A hand prosthesis has a thin inner lining whose heel must be drawn snug and let out again by the wearer, using one hand. You are designing the strap that does it.

Datum is the midpoint between two fixing screws on the shell. They stand 8.5 mm apart, across the strap's run, each with a 4 mm shoulder, 2.2 mm high under a 7 mm head. The lining carries a button 28 mm along the run, with a 3.9 mm neck, 2.2 mm clear under a rounded 7 mm head. The strap should bring that button up to 14 mm closer, in steps of no more than 8 mm. It lies on a surface curved to a 40 mm radius along its run. Reckon on 20 N of pull, skin, sweat and soap. 150 a year.

The strap has to slip over a 7 mm button head and still hold on a 3.9 mm neck, so it must stretch at the hole by three quarters. Silicone does that and stands sweat and soap. It is cut flat from 2 mm sheet, which fits under the 2.2 mm heads, and takes the 40 mm curve when fitted.

It is 18 mm wide and 39 mm long with 4 mm corners. Two 4 mm holes at one end take the screws. Three more lie 28, 21 and 14 mm from them, so each step takes in 7 mm and the last one 14 mm. Between holes there is 3 mm of web, and beyond the outer one 3.5 mm. The smallest section in tension is across the two screw holes: 10 x 2 mm, so 20 N gives 1 MPa. The weakest place is the web behind the middle or inner button hole, where the neck can shear through to the next hole along two planes of 3 x 2 mm: 20 N on 12 mm² gives 1.7 MPa. Silicone sheet breaks at some 6 MPa or more in tension, and reckoned at half that in shear, 3 MPa, so both hold.

CAD program (CadQuery, mm):

```python
"""Watch band. Watch-style band, 18 mm, drawn curved as it lies when fitted. It draws the lining's heel toward the shell.
The origin is on the curved surface under the button hole nearest the screws; the midpoint between the screws is 14 mm along the run from it, toward -Y. Z points away from the surface."""

import math
import cadquery as cq

BAND_R = 40
BAND_W, BAND_T, BAND_SPAN, BAND_END, BAND_STEP, BAND_HOLE_D = 18, 2, 28, 5.5, 7, 4
BAND_SCREW_PITCH = 8.5


def on_band(along):
    """A place on the band's seat, that far along the band's middle layer."""
    turn = -math.degrees(along / (BAND_R + BAND_T / 2))
    return cq.Location((0, 0, -BAND_R)) * cq.Location((0, 0, 0), (1, 0, 0), turn) * cq.Location((0, 0, BAND_R))


BAND_HOLES = [*((side * BAND_SCREW_PITCH / 2, -BAND_SPAN / 2) for side in (-1, 1)), *((0, BAND_SPAN / 2 - k * BAND_STEP) for k in range(3))]  # across, along
BAND_TO, BAND_CORNER = BAND_SPAN / 2 + BAND_END, 4

half_angle = BAND_TO / (BAND_R + BAND_T / 2)
end_y, end_z = math.sin(half_angle), math.cos(half_angle)
outer_r = BAND_R + BAND_T

part = (
    cq.Workplane("YZ", origin=(-BAND_W / 2, 0, 0))
    .moveTo(-BAND_R * end_y, BAND_R * end_z - BAND_R)
    .threePointArc((0, 0), (BAND_R * end_y, BAND_R * end_z - BAND_R))
    .lineTo(outer_r * end_y, outer_r * end_z - BAND_R)
    .threePointArc((0, BAND_T), (-outer_r * end_y, outer_r * end_z - BAND_R))
    .close()
    .extrude(BAND_W)
    .edges("%LINE and (not |X)")
    .fillet(BAND_CORNER)
)

for across, along in BAND_HOLES:
    place = on_band(along) * cq.Location((across, 0, BAND_T))
    part = part.cut(cq.Workplane(cq.Plane(place)).circle(BAND_HOLE_D / 2).extrude(-2 * BAND_T))

result = part
```
